- Free-running roller that guides stretch film; four per machine, 800 a year.
- Film: 500 mm wide, pulled with up to 150 N and at up to 65 m/min. It may wrap half the roller, so 300 N in all.
- Bearings: one 6000 at each end, 26 outside, 10 bore, 8 wide, on a fixed axle. Their outer faces lie 514 mm apart.
- The axle is 12 mm thick between the bearings.
- Two of the four press the film on a rubber roller of 70 mm. Their axles are set in slots, 50 to 52 mm from its axis.
- Dry indoor air. The surface must not cut or mark film.

The pressing rollers fix the diameter: at the middle of the slots, 2 x (51 − 35) = 32 mm. All four are made alike.

Film has to start and stop them, so they should be light. Drawn 6061 tube with a 24 mm bore leaves a 4 mm wall. Under 300 N spread over the length it bends by about 0.2 mm, with 9 MPa, so the film runs flat.

The tube is cut to 514 mm, which leaves 7 mm beyond the film on each side if it runs centred. Only the ends need machining: a seat 8 mm deep for each bearing, against a step of 1 mm. The outer rings turn with the tube and would creep in a loose seat, so it is bored 0.016 mm under the ring's size. Edges have 0.4 mm chamfers for the film's sake.

The part in build123d (millimetres):

```python
"""Idler tube, along z from 4 to 518. Its axle is IDLER_L long and starts at z = 0, so it stands out 4 at each end."""

from math import acos, sin, tan
from build123d import *

IDLER_D = 32
IDLER_L = 522


def corner_edges(corners, closed=True):
    """Lines through the corners; a fourth number is a corner's radius."""
    spots, edges = [Vector(c[:3]) for c in corners], []
    ends = []
    for k, (p, c) in enumerate(zip(spots, corners)):
        if len(c) < 4 or not c[3]:
            ends.append((p, None, p))
            continue
        a, b = (spots[k - 1] - p).normalized(), (spots[(k + 1) % len(spots)] - p).normalized()
        half = acos(a.dot(b)) / 2
        ends.append((p + a * (c[3] / tan(half)), p + (a + b).normalized() * (c[3] / sin(half) - c[3]), p + b * (c[3] / tan(half))))
    for k, (start, middle, end) in enumerate(ends):
        if middle is not None:
            edges.append(Edge.make_three_point_arc(start, middle, end))
        onward = ends[(k + 1) % len(ends)][0]
        if (closed or k < len(ends) - 1) and (onward - end).length > 1e-6:
            edges.append(Edge.make_line(end, onward))
    return edges


class Outline(BaseSketchObject):
    """A polygon of corners (x, y) or (x, y, radius)."""

    def __init__(self, *corners, mode=Mode.ADD):
        face = Face(Wire(corner_edges([(c[0], c[1], 0, *c[2:]) for c in corners])))
        super().__init__(face if face.normal_at().Z > 0 else -face, mode=mode)


class Profile(Outline):
    """The half section of a turned piece: corners (diameter, z) or (diameter, z, chamfer)."""

    def __init__(self, *corners):
        spots, out = [Vector(c[0] / 2, c[1]) for c in corners], []
        for k, (p, c) in enumerate(zip(spots, corners)):
            near = [p + (q - p).normalized() * c[2] for q in (spots[k - 1], spots[(k + 1) % len(spots)])] if len(c) > 2 else [p]
            out += [(q.X, q.Y) for q in near]
        super().__init__(*out)


def turned(*corners):
    """A piece that is one revolved half section and nothing else."""
    with BuildPart() as piece:
        with BuildSketch(Plane.XZ):
            Profile(*corners)
        revolve(axis=Axis.Z)
    return piece.part


top, seat = IDLER_L - 4, 25.984  # a light press, as the outer rings turn

result = turned((seat, 4, 0.4), (IDLER_D, 4, 0.4), (IDLER_D, top, 0.4), (seat, top, 0.4), (seat, top - 8), (24, top - 8), (24, 12), (seat, 12))
```
